A pusher's blade is swung down by a steel roller, 40 mm across and 16 mm wide, that has to be led along a fixed path on an upright steel web. The path falls vertically, turns through a bend of 200 mm radius and runs level to the front. Call the vertical line y = 0 and the level line z = 0. The roller's centre travels from z = 321 to y = -735 mm.

The tyre runs 8 to 24 mm from the web, and the part that carries it passes at 27 mm. On the level run the roller presses upward with up to 2.2 kN; a steel cover 50 mm above the level line can back the track there. Steel caps close the space at z = 364 and y = -779, and a rib stands 55 mm behind the vertical line. The web has eight M5 threads for the track: at z = 35 and -35 on each of y = -710, -470 and -260, and at y = 35 on z = 217 and 332. It must run quietly and without grease in a dusty shed at 5 to 35 °C. One per machine, 20 a year.

Dry running against steel points to acetal, and 20 a year to routing it from 25 mm plate. That depth covers the tyre and leaves 2 mm to the moving part.

The track is a band 100 mm wide with a 41 mm slot right through, so the roller has 1 mm of play. Each wall is 29.5 mm thick, and the upper one passes the 2.2 kN straight into the steel cover. The slot runs on at least 6 mm past the roller at both ends, and 15 mm of material closes it.

Acetal grows far more than the web. Over the 745 mm between the outer screws, 15 °C makes 745 × 0.00011 × 15 = 1.2 mm. So the eight holes are 9.5 mm, for M5 screws in 8 mm steel sleeves that let the track float, and each end stops 1 mm short of its cap. Counterbores 12 mm deep keep the heads below the surface.

The model, in build123d:

```python
"""Left cam track. Here the roller's vertical line lies at y = -400 and its level line at z = 483; the web's face is x = 0."""

from types import SimpleNamespace as Sizes
from build123d import *

PIVOT_Y = -525
PIVOT_Z = 608
BRIDGE_Y = -400
CAM = Sizes(r=200, wide=100, thick=25, groove=41, top=846, end=-1178, wall=15)
CAM_Z = PIVOT_Z - (BRIDGE_Y - PIVOT_Y)  # height of the level line
CAM_SCREWS = [(y, CAM_Z + k * 35) for y in (-1110, -870, -660) for k in (-1, 1)] + [(BRIDGE_Y + 35, z) for z in (700, 815)]


def holes(d, points):
    with Locations(*points):
        Circle(d / 2, mode=Mode.SUBTRACT)


def contour(*corners):
    """A face through corners (u, v) or (u, v, radius)."""
    with BuildSketch(mode=Mode.PRIVATE) as face:
        Polygon(*[c[:2] for c in corners], align=None)
        for u, v, r in (c for c in corners if len(c) == 3):
            fillet(face.vertices().sort_by_distance((u, v, 0))[0], r)
    return face.sketch


def drill(plane, d, points, depth):
    """Holes in the open part, reaching depth to both sides of the plane."""
    with Locations(*[plane.location * Pos(*p) for p in points]):
        Cylinder(d / 2, 2 * depth, mode=Mode.SUBTRACT)


def cam_band(wide, end, top):
    """A band about the follower's path: level from end, round the bend, upright to top."""
    h = wide / 2
    return contour((end, CAM_Z - h), (BRIDGE_Y + h, CAM_Z - h, CAM.r + h), (BRIDGE_Y + h, top), (BRIDGE_Y - h, top), (BRIDGE_Y - h, CAM_Z + h, CAM.r - h),
                   (end, CAM_Z + h))


CAM_GROOVE_END, CAM_GROOVE_TOP = CAM.end + CAM.wall + CAM.groove / 2, CAM.top - CAM.wall - CAM.groove / 2
CAM_SEAT = (17, 12)
CAM_HOLE = 9.5


def cam_groove():
    with BuildSketch(mode=Mode.PRIVATE) as groove:
        add(cam_band(CAM.groove, CAM_GROOVE_END, CAM_GROOVE_TOP))
        with Locations((CAM_GROOVE_END, CAM_Z), (BRIDGE_Y, CAM_GROOVE_TOP)):
            Circle(CAM.groove / 2)
    return groove.sketch


with BuildPart() as track:
    with BuildSketch(Plane.YZ):
        add(cam_band(CAM.wide, CAM.end, CAM.top))
        add(cam_groove(), mode=Mode.SUBTRACT)
        holes(CAM_HOLE, CAM_SCREWS)
    extrude(amount=CAM.thick)
    drill(Plane.YZ.offset(CAM.thick), CAM_SEAT[0], CAM_SCREWS, CAM_SEAT[1])

result = track.part
```
